A flat end wall for a transformer coil, 200 a year, one for each end. It closes the winding space and lets the leads out. Both windings stop 7 mm short of it, and margin tape in that gap holds their end turns. Datum: the coil's axis, x across, y to the back.

It fits round a tube of 68 x 73 mm with 3.5 mm corners. On that lie the primary, out to 97 x 102, a barrier, out to 99 x 104, and the secondary with its wrap, out to 125 x 130 with 32 mm corners. The core's outer legs stand at x ±64. Height allowed for the cheek is 2 mm.

Leads are 3 mm thick. The primary's leave at the back at x -26, -10, 8 and 26; the secondary's leave at the front at x -43, -28 and -16. The leads at x 26 and -28 come from the first layer of their winding, the others from the last. The part must stand 160 °C, varnish and baking.

Aramid board, 2 mm thick, bears the heat and the varnish. The outline is flat, so a laser cuts it without tooling, and the same part serves both ends.

The opening is 0.15 mm larger than the tube on each side, for glue. The rim is 126 x 131 mm. It stands 0.5 mm beyond the wrap and stays 1 mm clear of the core's legs.

Each lead has a slot 4 mm wide and longer than its winding is thick, so a start from the first layer and a tap from the last leave the same way. The primary's four slots open into the tube's opening. The secondary's three open to the rim. A secondary lead that is already attached can therefore be laid in sideways. The secondary's slots stop at the primary's outer face and do not uncover it.

CAD program (FreeCAD, mm):

```python
"""Coil cheek."""

import FreeCAD as App
import Part
from FreeCAD import Vector

TONGUE = 64
STACK = 66
LEG = TONGUE / 2
WEDGE_T = 2
EYE_W, EYE_D, EYE_R = TONGUE + 1, STACK + 2 * WEDGE_T, 2
CHEEK_T = 2
CHEEK_RIM = 0.5
TUBE, PRIMARY, BARRIER, SECONDARY, WRAP = 1.5, 16, 17, 29.5, 30  # outside of each layer, from the eye
LEAD_D, LEAD_SLOT = 3, 4
PRIMARY_LEADS = {"in 0": (26, TUBE + LEAD_D / 2), **{name: (x, PRIMARY - LEAD_D / 2) for name, x in (("in 200", -26), ("in 208", -10), ("in 230", 8))}}
SECONDARY_LEADS = {"out 0": (-28, BARRIER + LEAD_D / 2), **{name: (x, SECONDARY - LEAD_D / 2) for name, x in (("out 100", -16), ("out 110", -43))}}


def rounded_block(build):
    width, depth = EYE_W + 2 * build, EYE_D + 2 * build
    block = Part.makeBox(width, depth, CHEEK_T, Vector(-width / 2, -depth / 2, 0))
    corners = [e for e in block.Edges if e.BoundBox.ZLength > CHEEK_T / 2]
    return block.makeFillet(EYE_R + build, corners)


def coil_ring(inner, outer):
    return rounded_block(outer).cut(rounded_block(inner))


def lead_slot(x, y, length):
    r = LEAD_SLOT / 2
    h = length / 2 - r
    a, b = Vector(x + r, y - h, 0), Vector(x + r, y + h, 0)
    c, d = Vector(x - r, y + h, 0), Vector(x - r, y - h, 0)
    outline = Part.Wire([
        Part.LineSegment(a, b).toShape(),
        Part.Arc(b, Vector(x, y + h + r, 0), c).toShape(),
        Part.LineSegment(c, d).toShape(),
        Part.Arc(d, Vector(x, y - h - r, 0), a).toShape(),
    ])
    return Part.Face(outline).extrude(Vector(0, 0, CHEEK_T))


cheek = coil_ring(TUBE + 0.15, WRAP + CHEEK_RIM)
# a slot for each lead across all layers of its winding, open to the eye or to the rim
for leads, side, inner, outer in ((PRIMARY_LEADS, 1, 0, PRIMARY), (SECONDARY_LEADS, -1, BARRIER, LEG)):
    for x, _ in leads.values():
        cheek = cheek.cut(lead_slot(x, side * (EYE_D + inner + outer) / 2, outer - inner + 2))

result = cheek
Part.show(result)
```
